The stator core of a servomotor is a stack 170 mm long, and this is the single sheet it is built from. Centred on the motor's axis, the stack is held in a housing bored 127.91 mm and shrunk on 0.09 mm tight; inside it turns an eight-pole magnet rotor 76.5 mm across, with about 0.9 T in the gap and a field of 215 Hz. Twelve coils, each wound directly on its own tooth by a needle that needs a mouth 3 mm wide, sit on end insulators with 3 mm pegs at a radius of 59.5 mm, the first at 15° and the rest every 30°, and fixtures must be able to clock the stack; 5000 motors a year make 1.7 million sheets.

The sheet must carry alternating flux with little loss and leave room for copper. M400-50A, 0.5 mm thick, suits 215 Hz, and 1.7 million pieces a year justify a progressive die.

The outside is 128 mm, which gives the shrink. The 78 mm bore leaves a gap of 0.75 mm. Twelve teeth, 11 mm wide, end in shoes 17.7 mm wide, with mouths of about 3 mm between them for the needle. A shoe gathers 0.9 T, so its tooth carries 0.9 × 17.7 / 11 = 1.45 T, short of saturation. The flux then splits both ways into a yoke that thins to 6 mm behind the slots, at about 1.3 T.

The peg holes lie in the yoke behind the teeth, where they take no room from the slots. Two notches in the rim, 4 mm wide and 2 mm deep, clock the stack in its fixtures.

CAD program (build123d, mm):

```python
"""Stator lamination. Its two notches clock the stack in the bonding, winding and shrinking fixtures."""

from math import cos, radians, sin, tan
from build123d import *

LAMINATION_T = 0.5
STATOR_D, STATOR_BORE = 128, 78
NOTCH_W, NOTCH_AT = 4, 62
TEETH, FIRST_TOOTH, TOOTH_W, YOKE_AT = 12, 15, 11, 56
TOOTH_PITCH = 360 / TEETH
TOOTH_ANGLES = [FIRST_TOOTH + TOOTH_PITCH * k for k in range(TEETH)]
SHOE_W, SHOE_TIP, SHOE_ROOT = 17.7, 39.2, 41.3  # the slots' mouths, 3 wide, pass the winding needle
PEG_D = 3
PEG_AT = 59.5


def slope(length, angle):
    return length * tan(radians(angle))


def polar(r, angle):
    return r * cos(radians(angle)), r * sin(radians(angle))


def corners(w, h, centre=(0, 0)):
    return [(centre[0] + i * w / 2, centre[1] + j * h / 2) for i, j in ((1, 1), (-1, 1), (-1, -1), (1, -1))]


def turned_by(points, angle):
    c, s = polar(1, angle)
    return [(u * c - v * s, u * s + v * c) for u, v in points]


def about_slot(flank):
    """Both sides of a slot that lies along x, from one flank given as seen from its tooth."""
    side = turned_by(flank, -TOOTH_PITCH / 2)
    return side + [(u, -v) for u, v in reversed(side) if abs(v) > 1e-6]


def slot_middle(u):
    return slope(u, TOOTH_PITCH / 2)


SLOT = about_slot([(STATOR_BORE / 2 - 3, SHOE_W / 2 - 0.6), (SHOE_TIP, SHOE_W / 2), (SHOE_ROOT, TOOTH_W / 2), (YOKE_AT, TOOTH_W / 2),
                   (YOKE_AT, slot_middle(YOKE_AT))])
SLOT_ANGLES = [a + TOOTH_PITCH / 2 for a in TOOTH_ANGLES]
NOTCHES = [turned_by(corners(3, NOTCH_W, (NOTCH_AT + 3 / 2, 0)), a) for a in TOOTH_ANGLES[2:4]]

with BuildPart() as lamination:
    with BuildSketch():
        Circle(STATOR_D / 2)
        Circle(STATOR_BORE / 2, mode=Mode.SUBTRACT)
        with PolarLocations(0, TEETH, SLOT_ANGLES[0]):
            Polygon(*SLOT, align=None, mode=Mode.SUBTRACT)
        with PolarLocations(PEG_AT, TEETH, FIRST_TOOTH):
            Circle(PEG_D / 2, mode=Mode.SUBTRACT)
        for notch in NOTCHES:
            Polygon(*notch, align=None, mode=Mode.SUBTRACT)
    extrude(amount=LAMINATION_T)

result = lamination.part
```
